- 30 a year are needed, one for each soft magnetic catheter. The part couples the catheter to the tube that pushes it.
- Datum: the push tube's front end, forward positive.
- Push tube: 2 mm outside, end chamfered. A notch 0.5 mm deep runs from -2 to -4 mm, with a square wall at -2.
- In front, a collar of 30 Shore A silicone, 2.5 mm outside, is cast onto this part from +7 mm on.
- Everything slides in a straight channel of 3 mm bore at 1 mm/s, and this part guides the catheter's base.
- Pull: 2 N if the catheter snags. Roll relative to the notch must not change.
- The catheter's mould needs a surface on this part that shows where the notch is.
- Dry, room temperature.

The part must grip a tube, bond to cast silicone and slide in a bore. Silicone of 70 Shore A does all three: it stretches over the tube, and the collar cures onto it. It is moulded round a loose pin that forms the socket.

The socket is 1.7 mm across and 6 mm deep, so it stretches 18% on the tube. A key 0.5 mm high drops into the notch. Its rear is a 30° ramp that the tube slides over, and its front face is square and takes the pull. On the tube, the 2.5 mm shank swells to about 2.7 mm. The channel then leaves 0.3 mm, too little for the key to climb out.

A 2.8 mm land, 4.5 mm long, guides with 0.1 mm on each side. A flat 0.25 mm deep on it, on the key's side, gives the mould its roll reference. In front, a 1.5 × 4 mm spigot gives the collar 19 mm² of bond round its side.

The part in CadQuery (millimetres):

```python
"""Sleeve. Grey silicone of 70 Shore A: a keyed socket for the push tube at the rear, a land with the index flat, and a spigot for the collar in front.

x runs forward from the rear lip, so the push tube's front end, the brief's datum, is at x = 6. Key and flat are on the underside, toward -z."""

import math
import cadquery as cq

COLLAR_D = 2.5
SLEEVE_L = 13
SLEEVE_D = 2.8  # slides in the 3 mm bore of the insertion channel
SHANK_D = 2.5  # 2.7 when it is stretched over the push tube
SHANK_L = 6
SHOULDER_L = 1
NOSE_L = 1.5
LIP_D = 2.2  # the rear end tapers to a lip that hugs the push tube, and leads the sleeve into the channel at loading
LIP_L = 1
FLAT_DEPTH = 0.25  # the index, on the underside: the catheter's mould takes its roll from it
SPIGOT_D = 1.5  # the collar is cast round it
SPIGOT_L = 4
PUSH_TUBE_D = 2  # its end is chamfered, and notched for the key
SOCKET_D = PUSH_TUBE_D - 0.3  # stretched over the tube, with silicone adhesive in the notch and round the lip
SOCKET_MOUTH_D = PUSH_TUBE_D - 0.1
LEAD_IN = 0.4
KEY_H = 0.5  # on the flat's side, it drops into the tube's notch and holds against pull and roll; the channel leaves it only 0.3 to lift
KEY_L = 1
KEY_END = 4  # from the lip to its square front face
KEY_RAMP = 30  # the tube slides in over it


def socket():
    """The room for the push tube, from the mouth to the floor on which it stops, less the key."""
    top, run = KEY_H - SOCKET_D / 2, 2 * KEY_H / math.tan(math.radians(KEY_RAMP))
    key = (
        cq.Workplane("XZ")
        .polyline([(KEY_END, top), (KEY_END - KEY_L, top), (KEY_END - KEY_L - run, top - 2 * KEY_H), (KEY_END, top - 2 * KEY_H)])
        .close()
        .extrude(SOCKET_D, both=True)
    )
    return (
        cq.Workplane("XY")
        .polyline([(0, 0), (0, SOCKET_MOUTH_D / 2), (LEAD_IN, SOCKET_D / 2), (SHANK_L, SOCKET_D / 2), (SHANK_L, 0)])
        .close()
        .revolve(360, (0, 0, 0), (1, 0, 0))
        .cut(key)
    )


def sleeve_body():
    land_from, land_to = SHANK_L + SHOULDER_L, SLEEVE_L - NOSE_L
    flat = (
        cq.Workplane("XY")
        .box(land_to - land_from, SLEEVE_D, SLEEVE_D, centered=(False, True, False))
        .translate((land_from, 0, FLAT_DEPTH - SLEEVE_D / 2 - SLEEVE_D))
    )
    return (
        cq.Workplane("XY")
        .polyline([(0, 0), (SLEEVE_L + SPIGOT_L, 0), (SLEEVE_L + SPIGOT_L, SPIGOT_D / 2), (SLEEVE_L, SPIGOT_D / 2), (SLEEVE_L, COLLAR_D / 2),
                   (land_to, SLEEVE_D / 2), (land_from, SLEEVE_D / 2), (SHANK_L, SHANK_D / 2), (LIP_L, SHANK_D / 2), (0, LIP_D / 2)])
        .close()
        .revolve(360, (0, 0, 0), (1, 0, 0))
        .cut(flat)
    )


result = sleeve_body().cut(socket())
```
